- Fixed carrier in a drone's nose: a 30 g camera gimbal hangs below it on four soft mounts, and a circuit board sits above.
- Datum: the gimbal's vertical axis, and the carrier's underside as z = 0.
- Hull bosses, 3.8 mm across, meet the underside at (±19, −5) and (±19, 8); 1.7 mm screws from above.
- Soft mounts at (±11.5, ±11.5): necks 6 mm across, with grooves for a plate 1.2 mm thick.
- Board: underside at z = 4.2, two 1.4 mm screws at (±14.5, 0).
- Wires with plugs of up to 9 × 3.6 mm pass along the axis.
- Two screws at (±4.5, 0), 5 mm below, with 2.5 mm heads, are driven from above through the carrier.
- Load: 1.5 N in a 5 g landing, and steady vibration at about 122 Hz.
- 60,000 a year.

If this carrier flexes, it adds its own spring to the soft mounts. I mould it in glass-filled nylon, PA6-GF30, which stays stiff at the 1.2 mm that the mounts' grooves allow.

The plate is a 31.6 mm square round the four mounts, with an ear on each side out to x = 21.6 for the hull screws. The mount holes are 6 mm, the size of the necks.

One central hole of 15.6 mm does two jobs. Plugs and wires pass through it, and a screwdriver reaches the two screws below, whose heads extend to 5.75 mm from the axis. So large a hole weakens a thin plate, so a raised rim, 18 mm across and 1.4 high, runs round it.

Two posts lift the board to 4.2 mm, clear of the rim and of the mounts' upper lips. Their screw pilots run right through. Rim and posts are all on the upper side, so the mould opens straight and needs no slide.

The model, in build123d:

```python
"""Gimbal bracket. The fixed plate that the dampers hang from. Its underside, the brief's z = 0, lies at z = 60 here."""

import math
from build123d import *

DRAFT = 0.6
WALL = 1.2
PILOT = {1.4: 1.15, 1.7: 1.4, 2: 1.65}  # holes for thread-forming screws
CLEAR = {1.4: 1.6, 1.7: 1.9, 2: 2.2}
GIMBAL_Z = 25
GIMBAL_MOTOR_H = 7.6
MOTOR_WALL = 1.4
YAW_PAD_Z = 21
PLATE_Z = YAW_PAD_Z + GIMBAL_MOTOR_H
DAMPERS, PLATE_HALF = [(x, y) for x in (-11.5, 11.5) for y in (-11.5, 11.5)], 15.8
DAMPER_GAP = 5
DAMPER_NECK = 6
BRACKET_Z = GIMBAL_Z + PLATE_Z + MOTOR_WALL + DAMPER_GAP
BRACKET_SCREWS = [(x, y) for x in (-19, 19) for y in (-5, 8)]
GIMBAL_BOARD_Z = BRACKET_Z + 4.2
GIMBAL_HOLES = [(-14.5, 0), (14.5, 0)]


def outline(points):
    """A face through corners (x, y) or (x, y, radius); a radius of 99 arches nearly the whole of both sides."""
    corners, spans, edges = [Vector(*p[:2]) for p in points], [], []
    for k, (point, at) in enumerate(zip(points, corners)):
        back, on = corners[k - 1] - at, corners[(k + 1) % len(corners)] - at
        radius, half = point[2] if len(point) > 2 else 0, math.radians(back.get_angle(on)) / 2
        if not radius:
            spans.append([at])
            continue
        room = min(back.length, on.length)
        reach = 0.85 * room if radius == 99 else min(radius / math.tan(half), 0.48 * room)
        crest = (back.normalized() + on.normalized()).normalized() * reach * (1 - math.sin(half)) / math.cos(half)
        spans.append([at + back.normalized() * reach, at + crest, at + on.normalized() * reach])
    for before, span in zip(spans[-1:] + spans, spans):
        edges.append(Edge.make_line(before[-1], span[0]))
        edges += [Edge.make_three_point_arc(*span)] if len(span) > 1 else []
    face = Face(Wire(edges))
    return face if face.normal_at().Z > 0 else -face


def both(half):
    """An outline and its mirror image about x = 0."""
    return [*half, *((-p[0], *p[1:]) for p in half[::-1] if p[0])]


def disc(x, y, diameter):
    return Face(Wire.make_circle(diameter / 2, Plane((x, y, 0))))


def prism(sketch, start, end, taper=DRAFT, along="z"):
    """A sketch extruded from start to end, narrowing by taper. Its coordinates are (x, y) along z, (x, z) along y and (y, z) along x."""
    plane, way = {"x": (Plane.YZ, 1), "y": (Plane.XZ, -1), "z": (Plane.XY, 1)}[along]
    base, pull = plane.offset(way * start), plane.z_dir * math.copysign(1, way * (end - start))
    with BuildPart() as tool:
        extrude(base * (outline(sketch) if isinstance(sketch, list) else sketch), abs(end - start), dir=pull)
        if taper:
            draft([f for f in tool.faces() if abs(f.normal_at().dot(pull)) < 0.5], Plane(base.origin, z_dir=pull), taper)
    return tool.part.solid()


def pins(places, diameter, start, end, taper=DRAFT, along="z"):
    return [prism(disc(*at[:2], diameter), start, end, taper, along) for at in places]


def pad(*shape, **how):
    add(prism(*shape, **how))


def bosses(*shape, **how):
    add(pins(*shape, **how))


def holes(places, diameter, start, end, taper=0, along="z"):
    add(pins(places, diameter, start, end, taper, along), mode=Mode.SUBTRACT)


def pilots(places, screw, mouth, end, along="z"):
    holes(places, PILOT[screw], mouth, end, DRAFT, along)


top = BRACKET_Z + WALL
with BuildPart() as part:
    pad(both([(PLATE_HALF, -PLATE_HALF, 3.9), (PLATE_HALF, -7.6, 1), (21.6, -7.6, 2.5), (21.6, 10.6, 2.5), (PLATE_HALF, 10.6, 1), (PLATE_HALF, PLATE_HALF, 2.4)]),
        BRACKET_Z, top)
    bosses([(0, 0)], 18, top - 0.1, top + 1.4)
    bosses(GIMBAL_HOLES, 3.4, GIMBAL_BOARD_Z, top - 0.1, -DRAFT)
    holes([(0, 0)], 15.6, BRACKET_Z, top + 2)
    holes(DAMPERS, DAMPER_NECK, BRACKET_Z, top)
    holes(BRACKET_SCREWS, CLEAR[1.7], BRACKET_Z, top)
    pilots(GIMBAL_HOLES, 1.4, GIMBAL_BOARD_Z, BRACKET_Z)

result = part.part
```
